A spray boom folds beside its drone, and this is the moving half of the joint. The datum is where the boom's axis crosses the joint's face; x points outward, y sideways and z up. The fixed half is 24 mm round, ends at x = 0, and has two lugs whose upper faces lie at z = 0, at y = ±18. An M4 bolt at y = +18 is the pivot, with a 12 mm washer on top. An M4 thumb screw at y = -18 locks the joint, and should only need slackening. The outer boom, an 18 mm carbon tube, must be held on the axis and swing 165° toward +y. Its weight and nozzle bend the joint by 0.25 N m, and three times that in a hard landing. Liquid chemicals drip on it. 2,000 are needed a year.

Both screws clamp lugs flat on lugs, so the joint is stiff once the thumb screw is tight. The lugs are 7 mm thick and 11.4 mm round. A hard landing's 0.75 N m, levered over half that width, puts about 65 N on each M4 screw.

The lug at the thumb screw has an open slot instead of a hole. It faces inward, the way that the screw leaves as the boom swings, and widens toward its mouth so that the screw finds its way back.

I mould the part in PA6-GF30, with a slide for the tube's socket. The core needs draft, so the socket is drilled afterwards to a true 18 mm. It is 33 mm deep behind a 3 mm floor with an 11 mm opening. The drill's point thins the floor to 0.9 mm at the opening's edge, but leaves at least 2.4 mm under the tube's 1 mm wall. A slit and two M3 screws, 12 mm apart, close it on the tube without a hole through the carbon. A rib beside the screws keeps their nuts from turning.

The model, in FreeCAD:

```python
"""Swinging knuckle."""

import math

import FreeCAD as App
import Part
from FreeCAD import Vector

DRAFT = 0.6  # moulded walls
POCKET_FLATS = 5.7
POCKET_DEEP = 2
LEAD_IN = 0.8  # at the mouth of each socket
PINCH_EAR = 4.5
BOOM_D = 18
JOINT_L, JOINT_D, JOINT_ASIDE, JOINT_LUG, JOINT_FLOOR = 36, 24, 18, 7, 3
JOINT_PINCH, JOINT_EAR, JOINT_CORE, JOINT_WAY = [18, 30], 15.5, 17.3, 11
X, Y, Z = Vector(1, 0, 0), Vector(0, 1, 0), Vector(0, 0, 1)


def widen(length, angle=DRAFT):
    """How much a diameter or width changes over a length of draft."""
    return 2 * length * math.tan(math.radians(angle))


def oblong(x0, x1, y0, y1):
    return [(x0, y0), (x1, y0), (x1, y1), (x0, y1)]


def pad(points, start, end, draft):
    """A solid through counterclockwise corners (x, y), drawn from start to end in z, narrowing by the draft."""
    inset = widen(abs(end - start), draft) / 2
    corners = [Vector(x, y, start) for x, y in points]
    far = []
    for i, p in enumerate(corners):
        before = Z.cross(p - corners[i - 1]).normalize()
        after = Z.cross(corners[(i + 1) % len(corners)] - p).normalize()
        shift = (before + after) * (inset / (1 + before.dot(after)))
        far.append(p + shift + Vector(0, 0, end - start))
    wires = [Part.makePolygon(c + [c[0]]) for c in (corners, far)]
    return Part.makeLoft(wires, True, True)


def peg(place, way, length, d, draft):
    """A round boss or hole, narrowing by the draft."""
    return Part.makeCone(d / 2, (d - widen(length, draft)) / 2, length, place, way)


def hole(at, along, depth, d, countersink=None):
    """A drilled hole with its drill point."""
    r = d / 2
    tool = Part.makeCylinder(r, depth, at, along)
    tool = tool.fuse(Part.makeCone(r, 0, 0.6 * r, at + along * depth, along))
    if countersink:
        tool = tool.fuse(Part.makeCone(countersink / 2, r, countersink / 2 - r, at, along))
    return tool


def knuckle_holes():
    socket = hole(X * JOINT_L, -X, JOINT_L - JOINT_FLOOR, BOOM_D, countersink=BOOM_D + 2 * LEAD_IN)  # takes the draft out of the seat
    return [socket, *(hole(Vector(x, PINCH_EAR, -JOINT_EAR), -Y, 2 * PINCH_EAR + 1, 3.2) for x in JOINT_PINCH)]


def knuckle_core():
    return [
        peg(X * JOINT_FLOOR, X, JOINT_L - JOINT_FLOOR, JOINT_CORE, -0.52),
        peg(Vector(0, 0, 0), X, JOINT_FLOOR, JOINT_WAY, -1),
    ]


reach = JOINT_ASIDE - JOINT_D / 2

half = Part.makeCylinder(JOINT_D / 2, JOINT_L, Vector(0, 0, 0), X)
half = half.multiFuse([
    pad([(16, 9), (0, JOINT_ASIDE + 5.5), (0.2, JOINT_ASIDE), (0.2, 5)], 0, 4, 1),
    pad([(0.2, -5), (0.2, -JOINT_ASIDE - 5.5), (4, -JOINT_ASIDE - 4), (15, -9)], 0, 4, 1),
    peg(Vector(0, JOINT_ASIDE, 0), Z, JOINT_LUG, 2 * reach - 0.6, 1),
    peg(Vector(0, -JOINT_ASIDE, 0), Z, JOINT_LUG, 2 * reach - 0.6, 1),
    pad(oblong(12, JOINT_L - 0.5, -PINCH_EAR - 0.04, PINCH_EAR + 0.04), -8, -JOINT_EAR - 4, DRAFT),
    pad(oblong(JOINT_PINCH[0] + POCKET_FLATS / 2, JOINT_PINCH[1] - POCKET_FLATS / 2, -PINCH_EAR - POCKET_DEEP, 2 - PINCH_EAR), -8, -JOINT_EAR - 4, DRAFT),  # holds both nuts
]).removeSplitter()

cuts = knuckle_core()
cuts.append(pad(oblong(8, JOINT_L + 2, -0.9, 0.9), -JOINT_EAR - 4, -5, DRAFT))
cuts.append(Part.makeCylinder(2.1, 2 * JOINT_LUG, Vector(0, JOINT_ASIDE, -JOINT_LUG)))
cuts.append(Part.makeCylinder(2.1, 2 * JOINT_LUG, Vector(0, -JOINT_ASIDE, -JOINT_LUG)))
# an open slot: the thumb screw need only be slackened
cuts.append(pad([(0, 2.1 - JOINT_ASIDE), (-8, 3.4 - JOINT_ASIDE), (-8, -1.6 - JOINT_ASIDE), (0, -2.1 - JOINT_ASIDE)], 0, JOINT_LUG, -1))
cuts += knuckle_holes()
for tool in cuts:
    half = half.cut(tool)

result = half.removeSplitter()
Part.show(result)
```
